- Closes one side of a syringe pump, and carries its circuit board and two end switches.
- Datum: back of the pump's face plate (x, negative to the rear) and the deck (z), mm.
- It is screwed to the pump's blocks by M3 at x -20, z 32, 152, 204 and 232. The bottom block reaches from the face plate to x -102, the others to x -32, the top one up to z 247.
- Board: stands on four M3 standoffs at (x, z) = (-105, 59), (-45, 92), (-105, 181) and (-45, 181). It must come off with screws undone from outside.
- Switches: optical forks on the inner side, M3 screws 19 apart. Fork centres at x -40, z 57 and 117, for a 60 mm stroke.
- A motor 56 mm square stands behind the top block and warms up.
- Light loads only. One a year.

This is a flat carrier with holes, so I laser-cut it from 3 mm 5052 sheet, tap four holes and anodise it black. No bend is needed.

The plate is 111 mm deep where it carries the board, from 2 mm above the deck up to z 185, which leaves 4 mm of height over the top standoffs' axes. Above that it narrows to 32 mm, the depth of the top block, and leaves the warm motor in open air.

Board and block holes are 3.4 mm clearance, because those screws come from outside into standoffs and blocks. The forks are the reverse. Their screws go in from the inside, so their four holes are threaded M3 in the plate. Three millimetres give six pitches, enough for a 2 g switch, and save four nuts. The switch holes lie in one vertical line, in two pairs 60 mm apart like the stroke's ends. Corners have a 2 mm radius.

The part in build123d (millimetres):

```python
"""Pump side plate, drawn lying flat: x as in the brief, y is the height above the deck, and z runs inward from the outer face."""

from build123d import *

CUT = Mode.SUBTRACT
SIDES = (-1, 1)
CLEARANCE = {2: 2.4, 3: 3.4, 4: 4.5, 5: 5.5}
DECK_R = 2
PUMP_GAP = 2
SIDE_T = 3
COLUMN_DEPTH = 32
STROKE = 60
PIN_Z = 109
VALVE_Z = 218
SCREW_X = -20
LOWER_Z = 25
LOWER_T = 14
UPPER_Z, UPPER_T = 147, 10
FLAG_Z = 8
SWITCH_X, SWITCH_SCREW = -40, 9.5
HOUSING_H = 58
SIDE_PLATE_L, SIDE_PLATE_H = 111, 185
PUMP_BOARD_X = -111
PUMP_BOARD_Z = 53
PUMP_BOARD_HOLES = [(6, 6), (66, 39), (6, 128), (66, 128)]
LEVELS = {"lower": (LOWER_Z + LOWER_T / 2,), "upper": (UPPER_Z + UPPER_T / 2,), "housing": (VALVE_Z - 14, VALVE_Z + 14)}
SWITCH_Z = [PIN_Z + FLAG_Z - drop for drop in (0, STROKE)]
STANDOFF_HOLES = [(PUMP_BOARD_X + u, PUMP_BOARD_Z + v) for u, v in PUMP_BOARD_HOLES]
SIDE_PLATE_TAPS = [(SWITCH_X, z + s * SWITCH_SCREW) for z in SWITCH_Z for s in SIDES]
SIDE_HOLES = [(SCREW_X, z) for heights in LEVELS.values() for z in heights]
SIDE_TOP = VALVE_Z + HOUSING_H / 2

# Carries the board and the end switches
with BuildPart() as side:
    with BuildSketch() as outline:
        Polygon((0, PUMP_GAP), (0, SIDE_TOP), (-COLUMN_DEPTH, SIDE_TOP), (-COLUMN_DEPTH, SIDE_PLATE_H), (-SIDE_PLATE_L, SIDE_PLATE_H), (-SIDE_PLATE_L, PUMP_GAP), align=None)
        fillet(outline.vertices(), DECK_R)
        for d, points in ((CLEARANCE[3], SIDE_HOLES + STANDOFF_HOLES), (3, SIDE_PLATE_TAPS)):
            with Locations(*points):
                Circle(d / 2, mode=CUT)
    extrude(amount=SIDE_T)

result = side.part
```
